Two pairs of precision ball bearings on a lathe spindle must be held apart at their outer rings. The rings sit in a 140 mm bore, and their flat side faces run from 124 to 138 mm in diameter, inside a 1 mm chamfer. The gap between the pairs is 30 mm, the same as the length of a companion spacer at the inner rings, which turns at 5,000 rpm and is 104 mm in outside diameter. The difference between the two lengths sets the bearings' preload, so it must be adjustable by microns to each bearing set. Thrust and preload together reach 8 kN, and clamping the outer rings adds up to 40 kN; 500 sets are built a year.

Preload depends on length and parallel faces, so the shape is a plain ring that is easy to grind. It is turned from S355 tube and parted off with stock on its faces, which are then ground to suit the measured bearings, at 30 mm nominal.

The outside is 139.9, so it slides into the 140 bore without steering the bearings. The 126 bore keeps the ring on the outer rings' faces and leaves 11 mm round the turning spacer.

Between its own 0.5 chamfer at the bore and the bearings' chamfer outside, each face bears from 127 to 138, on about 2,290 mm². At 48 kN that is 21 MPa, far below what the steel bears. A 4 kN thrust shortens the ring by 4,000 × 30 / (210,000 × 2,900) = 0.0002 mm, so the ring hardly softens the bearing set.

The part in FreeCAD (millimetres):

```python
"""Outer spacer."""

import FreeCAD as App
import Part
from FreeCAD import Vector

LOOSE = 0.1
FRONT_OD = 140
SPACER_L = 30
ABUTMENT_D = 126
edge = 0.5

outside = Part.makeCylinder((FRONT_OD - LOOSE) / 2, SPACER_L)
inside = Part.makeCylinder(ABUTMENT_D / 2, SPACER_L)
piece = outside.cut(inside)

corners = [e for e in piece.Edges if isinstance(e.Curve, Part.Circle)]
result = piece.makeChamfer(edge, corners)
Part.show(result)
```
